- Anchors a block plane's clamping cap, which hooks under it and rocks about it. Turning it sets where in its swing the clamp comes tight.
- Datum: the blade's bed, square to the screw. The thread in the cast body is M6 × 1, 10.5 mm deep from the bed.
- The cap's seat is 8 mm above the bed. Its keyhole has an 11.5 mm opening, through which the cap is lifted off, and a slot 7 mm wide.
- The blade has a slot 11 mm wide and is lifted off over the screw's head.
- A swinging thumb pad passes above: stay below 12 mm from the bed.
- Pull: 600 N in use, 1,100 N when the clamp is forced.
- Adjusted in steps of about a tenth of a turn, rarely, with a screwdriver.
- In sight, handled, damp.
- Annual quantity 20,000.

The head must pass the cap's 11.5 mm and the blade's 11 mm, and hold over 7 mm. At 10.5 mm it has 0.5 mm to spare on each side in the cap and 0.25 mm in the blade, and bears on 1.75 mm along both edges of the keyhole's slot.

The head is 2.7 mm high, a low dome over a 1 mm rim, so it ends 10.7 mm above the bed, under the thumb pad. A 1.2 mm driver slot crosses the dome and stops at the rim, which stays whole.

The shank is 16 mm long. Half of it is in the body, so 8 mm of thread hold in the iron, and there are 2.5 mm left below for setting. The first 3.5 mm under the head stay plain where the cap rocks. At 1,100 N the thread's 20 mm² carry 55 MPa, so plain cold-heading steel C10C is enough. It is headed, slotted, thread rolled and nickel plated.

CAD program (CadQuery, mm):

```python
"""Cap screw. The origin is under the head, on the cap's seat, 8 mm above the bed; the head points to +z."""

import math

import cadquery as cq

THREAD = 6
HEAD_D = 10.5
HEAD_RIM = 1
HEAD_H = 2.7
DRIVER_W = 1.2
SCREW_L = 16
CROWN_R = 8

# the crown's rounding runs tangent from the sloped side to the flat top
slope = math.atan2(HEAD_H - HEAD_RIM, HEAD_D / 4)
reach = CROWN_R * math.tan(slope / 2)

screw = (
    cq.Workplane("XZ")
    .moveTo(0, -SCREW_L)
    .lineTo(THREAD / 2 - 0.5, -SCREW_L)
    .lineTo(THREAD / 2, 0.5 - SCREW_L)
    .lineTo(THREAD / 2, 0)
    .lineTo(HEAD_D / 2, 0)
    .lineTo(HEAD_D / 2, HEAD_RIM)
    .lineTo(HEAD_D / 4 + reach * math.cos(slope), HEAD_H - reach * math.sin(slope))
    .tangentArcPoint((HEAD_D / 4 - reach, HEAD_H), relative=False)
    .lineTo(0, HEAD_H)
    .close()
    .revolve(360, (0, 0, 0), (0, 1, 0))
)

driver_slot = cq.Workplane("XY", origin=(0, 0, HEAD_RIM)).box(
    2 * HEAD_D, DRIVER_W, HEAD_H, centered=(True, True, False)
)

result = screw.cut(driver_slot)
```
